A panel fuse holder has to be carried beside the core of a mains transformer, and this part carries it. Take the lower of two clamping pins as datum. The upper pin is 44 mm above it; both are flat, 1.5 x 4 mm, with the 4 mm upright. They clamp the part against a steel strap that reaches 6 mm either side of the pin line and 50.5 mm up. The core's underside is 6.5 mm below the datum.

The holder's axis is 20 mm to the right and 36 mm up. It has an M14 thread with a flat 6 mm below its centre, a 17 mm shoulder and a 17.5 mm ring nut. A user may push the holder's cap toward the strap with 60 N. The part must be earthed through the strap, indoors. Yearly need: 20,000.

The push acts 14 mm outside the strap's edge, so the plate bends there with 60 x 14 = 840 N·mm. A panel 27 mm high and 1.5 mm thick sees 83 MPa. At 1 mm it would see 187 MPa, more than soft steel is sure to bear.

It is DC01 sheet, blanked and pierced in one stroke of a compound die and then zinc-plated, so it meets the strap zinc to zinc and earths through it. The panel narrows to a 12 mm leg behind the strap, which reaches down to take both pins and spreads the holder's load over them. The pin slots are 1.8 x 4.8 mm.

The holder's hole is 14.2 mm across, with a flat 6.1 mm below its centre that keeps the holder from turning while the nut is tightened. At least 6.4 mm of metal surrounds it. Outline corners have a 0.75 mm radius.

The part in OpenSCAD (millimetres):

```openscad
// Fuse plate. X points right and Y up; the lower clamping pin, the brief's datum, is at X = 53.5, Y = 19.5.

$fn = 96;

CORE_L = 120;
LEG = 19;
WINDOW = 19;
CORE_LIFT = 13;
PIN_INSET = 6.5;
CORE_H = 2 * LEG + WINDOW;
CORE_Z = CORE_LIFT + CORE_H / 2;
PIN_X = CORE_L / 2 - PIN_INSET;
PIN_Z = CORE_H / 2 - PIN_INSET;
STRAP_W = 12;
PIN_T = 1.5;
// takes the thickest plated strip and keeps the shank from turning
SLOT_W = PIN_T + 0.3;
SLOT_H = 4.8;
SLOT_R = 0.5;
PLATE_T = 1.5;
PLATE_L = 39.5;
PLATE_H = 27;
PLATE_TOP = 69;
THREAD_D = 14;
THREAD_FLAT = 6;  // a flat keeps the holder from turning
PANEL_PLAY = 0.1;
PLATE_X = PIN_X - STRAP_W / 2;
FUSE_X = PLATE_X + PLATE_L - PLATE_H / 2;
FUSE_Z = PLATE_TOP - PLATE_H / 2;

module plate() {
    r = PLATE_T / 2;
    offset(r = -r) offset(delta = r)      // inner corner
        offset(r = r) offset(delta = -r)  // outer corners
            polygon([
                [PLATE_X, PLATE_TOP],
                [PLATE_X, CORE_LIFT],  // a leg behind the strap takes both pins
                [PLATE_X + STRAP_W, CORE_LIFT],
                [PLATE_X + STRAP_W, PLATE_TOP - PLATE_H],
                [PLATE_X + PLATE_L, PLATE_TOP - PLATE_H],
                [PLATE_X + PLATE_L, PLATE_TOP],
            ]);
}

module slots() {
    for (y = [CORE_Z - PIN_Z, CORE_Z + PIN_Z])
        translate([PIN_X, y])
            offset(r = SLOT_R)
                square([SLOT_W - 2 * SLOT_R, SLOT_H - 2 * SLOT_R], center = true);
}

module fuse_hole() {
    hole_r = THREAD_D / 2 + PANEL_PLAY;
    flat = THREAD_FLAT + PANEL_PLAY;
    translate([FUSE_X, FUSE_Z])
        intersection() {
            circle(r = hole_r);
            translate([-2 * hole_r, -flat])
                square(4 * hole_r);
        }
}

linear_extrude(PLATE_T)
    difference() {
        plate();
        slots();
        fuse_hole();
    }
```
